Two battery packs stand side by side in a tray on the drone's deck, and nothing yet keeps them apart. Design the piece that does.

Each pack weighs 2.75 kg and has a hard plastic case, 64 mm high, with edges rounded to 4 mm. The gap between them is 12 mm wide. Packs are lowered in and lifted out by hand, often, and need 0.8 mm of play on each side. On the gap's middle line, measured rearward from the packs' centre, the tray is fixed to the deck at -45 and 20 mm by M5 screws, which may pass through your piece. Posts of 10 mm stand on the same line at -80 and 50 mm. It gets wet. 60 a year.

The packs slide past this piece at every change, so it is acetal: smooth, kind to their cases and indifferent to water. A flat shape at 60 a year is laser-cut from sheet, and its holes are drilled in a jig.

Its width follows from the gap: 12 - 2 × 0.8 = 10.4 mm. It is 8 mm thick. The packs' lower edges are rounded to 4 mm, so a strip of only 4 mm would meet nothing but the curve; this one bears on 4 mm of flat side.

The two tray screws hold it through 5.5 mm holes, so it needs no fixing of its own. It is 85 mm long with round ends, runs 10 mm past each screw, and leaves 15 mm or more to the posts. The round ends have no corners to catch a pack.

The model, in CadQuery:

```python
"""Pack divider."""

import cadquery as cq

CLEAR = {3: 3.4, 4: 4.5, 5: 5.5, 6: 6.6, 8: 9}  # clearance holes, ISO 273 medium
PACK_W = 96
PACK_X = 54
TRAY_PLAY = 0.8
TRAY_SCREW_Y = (-45, 20)
DIVIDER_L, DIVIDER_T = 85, 8  # between the packs

result = (
    cq.Workplane("XY")
    .center(0, sum(TRAY_SCREW_Y) / 2)
    .slot2D(DIVIDER_L, 2 * (PACK_X - TRAY_PLAY) - PACK_W, 90)
    .extrude(DIVIDER_T)
    .faces(">Z")
    .workplane(origin=(0, 0, DIVIDER_T))
    .pushPoints([(0, y) for y in TRAY_SCREW_Y])
    .hole(CLEAR[5])
)
```
